This is the front half of the fork-shaped head on a truck's steering arm. A rear half of the same outline closes on it at the arm's middle plane, and the two must open from behind only.

Datum: the end of the arm on its centre line, distances along the arm.

- Arm: painted steel tube 80 x 50, with two 10.5 holes in its front wall, 23 below the end and 44 apart.
- Grip bar: 20 in diameter, 408 long, across the arm at 143 above the end, with 4.5 cross holes at ±196. The rubber grips reach out to ±183.5.
- Control pod: stands between the grips on the head, its foot at 52, tied by a 22 mm cable bush on the centre line.

People lean on the grips: 800 N with the arm lowered. Knocks are common. 150 a year.

The head is hollow, curved, handled all day and knocked, which suits a moulded shell in glass-filled nylon. Walls are 3 mm with 1° of draft.

Grip bar and cable bush both lie in the parting plane. Their openings are half-round notches in each half, so the tool opens straight, without slides.

The neck overlaps the tube by 50. Two bosses pass through the tube's front holes and lock the head to the arm. Two more sit at ±85, and two end on the grip bar at its cross holes. All six take 4.2 mm tapping screws from the rear half.

The neck has room for a real tube. Rolled tube may be 1% over, and paint adds about 0.07 a face. An inside just 50 deep would keep the halves up to 0.6 apart, and bosses of 10.44 would jam in the 10.5 holes, which paint closes to 10.36. So each half is 28.4 high and 25.4 deep inside: 50.8 together, for a tube of up to 50.64. Where the tube's corners begin, the neck is still 81.1 wide inside, for up to 80.94. Its bosses are at most 10.04 thick in the holes. Strips of film, chosen to suit each tube, take up the play, which is 0.16 to 1.16 from front to back.

Before the tools are made, the rear half must get the same: 28.4 high instead of 28, the neck 0.3 wider on each side, and the neck bosses 0.4 thinner. Until it does, the neck is only 50.4 deep, and the largest tubes still keep the halves apart.

Just above the tube, 800 N x 136 mm gives 109 N m. Even if the halves slipped on each other, each would see about 45 MPa. The side arms' inner faces stand at ±184, just outside the grips.

The part in CadQuery (millimetres):

```python
"""Yoke front. x runs across, v (the program's y) along the arm, whose end lies at v = 555, and z forward from the parting plane."""

from math import cos, radians, sin, tan
import cadquery as cq

ARM_W = 80
ARM_D = 50
SIDE_PLAY, FRONT_PLAY, BOSS_PLAY = 0.9, 0.4, 0.4  # for paint and a tube 1% over: beside it at the parting, in front of it, and taken off the neck's bosses. Film fills what is left
HEAD_HALF, GRIP_HALF, GRIP_V, YOKE_V, NECK_V = 208, 184, 698, 607, 505
SHELL_T, DRAFT = 3, 1  # mouldings: wall, draft
SIDES = (-1, 1)


def outline(corners):
    """A closed wire through corners (a, b, radius)."""
    face = cq.Face.makeFromWires(cq.Wire.makePolygon([cq.Vector(a, b, 0) for a, b, _ in corners], close=True))
    for a, b, radius in corners:
        corner = cq.selectors.NearestToPointSelector((a, b, 0)).filter(face.Vertices())
        face = face.fillet2D(radius, corner)
    return face.outerWire()


def both_halves(corners):
    """The corners of a symmetric outline from those of its right half."""
    return corners + [(-c[0], *c[1:]) for c in corners[::-1] if c[0]]


NECK_SCREWS, BAR_ENDS = [(side * 22, NECK_V + 27) for side in SIDES], [(side * (HEAD_HALF + GRIP_HALF) / 2, GRIP_V) for side in SIDES]
YOKE_BOSSES = [(NECK_SCREWS, 0, BOSS_PLAY), ([(side * 85, YOKE_V - 17) for side in SIDES], 0, 0), (BAR_ENDS, 10, 0)]  # spots, the height at which the bosses end, and how much thinner they are
YOKE_H = ARM_D / 2 + FRONT_PLAY + SHELL_T


def mould_form(ground, height, edge, depth=0):
    """A drafted block on the outline ground with a round top edge, or the one that lies depth inside it."""
    wire = ground.offset2D(-depth)[0] if depth else ground
    return (
        cq.Workplane(obj=wire)
        .toPending()
        .extrude(height - depth, taper=DRAFT)
        .faces(">Z")
        .edges()
        .fillet(edge - depth)
    )


def drafted(d, spots, z, way=1):
    """Bosses or pockets between the pair z, which widen upward from d by half the draft, or narrow if way is -1."""
    height = z[1] - z[0]
    cone = cq.Solid.makeCone(d / 2, d / 2 + way * height * tan(radians(DRAFT / 2)), height)
    return cq.Workplane(origin=(0, 0, z[0])).pushPoints(spots).eachpoint(cone)


def yoke_form(depth=0):
    """Half of the head's red fork, drawn in (x, v)."""
    neck = ARM_W / 2 + SHELL_T + SIDE_PLAY
    ground = outline(both_halves([
        (neck, NECK_V - 30, 10),
        (neck, 562, 40),
        (170, 598, 80),
        (HEAD_HALF, 655, 75),
        (HEAD_HALF, GRIP_V + 24, 11.5),
        (GRIP_HALF, GRIP_V + 24, 11.5),
        (GRIP_HALF, 655, 50),
        (156, YOKE_V, 45),
    ]))
    return mould_form(ground, YOKE_H, 8, depth)


# everything beyond the neck's drafted end
neck_end = cq.Plane((0, NECK_V, 0), (1, 0, 0), (0, cos(radians(DRAFT)), -sin(radians(DRAFT))))
beyond_neck = cq.Workplane(neck_end).rect(600, 200).extrude(300)

grip_bore = cq.Workplane("YZ", origin=(-GRIP_HALF - 5, GRIP_V, 0)).circle(20.1 / 2).extrude(2 * GRIP_HALF + 10)
yoke_bore = cq.Workplane("XZ", origin=(0, YOKE_V, 0)).circle(22 / 2).extrude(5)

part = (
    yoke_form()
    .cut(yoke_form(SHELL_T))
    .intersect(beyond_neck)
    .cut(grip_bore)
    .cut(yoke_bore)
)

# The screws cut their threads in the front half.
for spots, end, play in YOKE_BOSSES:
    part = part.union(drafted(10 - play, spots, (end, YOKE_H - 2)))
    part = part.cut(drafted(3.7, spots, (0, YOKE_H - SHELL_T), -1))

result = part
```
